Two neighbouring battery cells are joined in series by this conductor, laser-welded to one pole of each. Datum: x = 0 midway between the poles, y from the stack's middle, z = 0 on the poles; mm.

- Poles: 18 across, at x ±16.25, y 60; either may stand 0.5 high or low. Weld circle 10.5; a camera must see the pole's centre.
- Guide pegs 2.5 across at x ±16.25, y 15.5, in a gap from z −1.6 to −0.4. The plastic above the gap ends at y 21, bevelled 35°.
- A 1.2 wall at x = 0 reaches the floor up to y 43; beyond, it ends at z −2.8 over a floor at −5.4. The outer wall is at y 73.2.
- Posts 2.5 across at x ±32.5; the conductor must slide 1 each way.
- A wire tap needs flat metal from y 23.8 to 34.3.
- 60 A continuous. The poles spread by 0.3 and take 300 N.
- 500,000 a year.

Half a million a year calls for stamping from strip. Soft 1350 aluminium conducts well and yields early, which protects the poles.

Two pads, 28 mm wide and 1.2 mm thick, stand 1 mm from the posts, so that the link can slide. Each steps down at 35° to an ear with a slot 2.7 mm wide, 2 mm between its end centres, so it slides on its peg while the pad stays free to follow its pole.

The pads meet only beyond the full-depth wall, through a U-shaped wave 26.8 mm wide, centred nearly in line with the poles. Its section of 32 mm² carries 60 A at 1.9 A/mm². It dips 4.8 mm, leaving 0.6 mm over the floor, and straddles the shorter part of the wall. While soft, it yields at about 110 N, where a flat bar would need 900 N. A 1.5 mm relief slot ends the bends cleanly.

A 6 mm hole shows the pole, and a coined ring 16.5 mm across borders the weld field.

The part in build123d (millimetres):

```python
"""Link."""

from math import radians, tan
from build123d import *

PITCH = 32.5
POLE_Y = 60
TRAVEL = 1  # room for every bar along the stack: swelling of 0.3 a cell moves the end poles 0.75
WIDTH = 150
WALL = 1.6
PEG_HOLE = 2.7
PEG_Y = 15.5
T, BEND_R, EDGE_R = 1.2, 1.2, 1
PAD_W, PAD_IN, PAD_OUT = 28, 23, 72.8
RING_D, RING_W, RING_DEEP = 16.5, 0.8, 0.35  # borders the weld field; the laser's seam lies inside it, 10.5 across
SIGHT_D = 6  # goes right through
EAR_Y, EAR_ANGLE = 11.5, 35  # the ear steps down into the pegs' gap
WAVE_W, WAVE_H = 4 * BEND_R + 3 * T, 2 * BEND_R + 2 * T  # a U of four square bends, one thickness apart
WAVE_IN, RELIEF = 46, 1.5  # a link's wave lies in line with its poles
UP = (Align.CENTER, Align.MIN)


def strip(points, thick=T, radius=BEND_R):
    """Section of an even wall, bent along its middle line; the points give the underside's levels."""
    with BuildSketch(mode=Mode.PRIVATE) as section:
        with BuildLine():
            FilletPolyline([(u, z + thick / 2) for u, z in points], radius=radius + thick / 2)
        trace(line_width=thick)
    return section.sketch


def ear(reach=EAR_Y, end=PAD_OUT):
    """Section of a pad, with the step down to its ear."""
    knee = PAD_IN - (BEND_R + T / 2) * tan(radians(EAR_ANGLE / 2))
    return strip([(end, 0), (knee, 0), (knee - WALL / tan(radians(EAR_ANGLE)), -WALL), (reach, -WALL)])


def wave(start, middle, end):
    """Section of an expansion wave."""
    left, right = middle - BEND_R - T, middle + BEND_R + T
    return strip([(start, 0), (left, 0), (left, -WAVE_H), (right, -WAVE_H), (right, 0), (end, 0)])


def pad(end):
    """One contact pad with its ear; y counts from the stack's middle, z from the face on the cell's pole."""
    with BuildPart() as plate:
        with BuildSketch(Plane.YZ):
            add(ear(end=end))
        extrude(amount=PAD_W / 2, both=True)
        # Coined ring round the weld field, and the sight hole onto the pole
        with BuildSketch(Plane.XY.offset(T)), Locations((0, POLE_Y)):
            Circle(RING_D / 2)
            Circle(RING_D / 2 - RING_W, mode=Mode.SUBTRACT)
        extrude(amount=-RING_DEEP, mode=Mode.SUBTRACT)
        with Locations((0, POLE_Y)):
            Hole(SIGHT_D / 2)
        # The ear is held in the pegs' gap, and slides along its peg as the cells swell
        with BuildSketch(), Locations((0, PEG_Y)):
            SlotCenterToCenter(2 * TRAVEL, PEG_HOLE)
        extrude(amount=-WALL, mode=Mode.SUBTRACT)
    return plate.part


reach = WAVE_W / 2 + RELIEF / 2
with BuildPart() as link:
    with GridLocations(PITCH, 0, 2, 1):
        add(pad(PAD_OUT))
    fillet(link.edges().filter_by(Axis.Z).group_by(Axis.Y)[0] + link.edges().filter_by(Axis.Z).group_by(Axis.Y)[-1], EDGE_R)
    # Expansion wave, dipping under the wall, and its bend relief
    with BuildSketch(), Locations((0, WAVE_IN - RELIEF)):
        Rectangle(WAVE_W, WIDTH, align=UP)
        SlotOverall(2 * reach, RELIEF, align=UP)
    extrude(amount=T, mode=Mode.SUBTRACT)
    fillet(link.edges().filter_by(Axis.Z).filter_by_position(Axis.X, -WAVE_W / 3, WAVE_W / 3).group_by(Axis.Y)[-1], EDGE_R)
    with BuildSketch(Plane.XZ.offset(-PAD_OUT)):
        add(wave(-reach, 0, reach))
    extrude(amount=PAD_OUT - WAVE_IN)

result = link.part
```
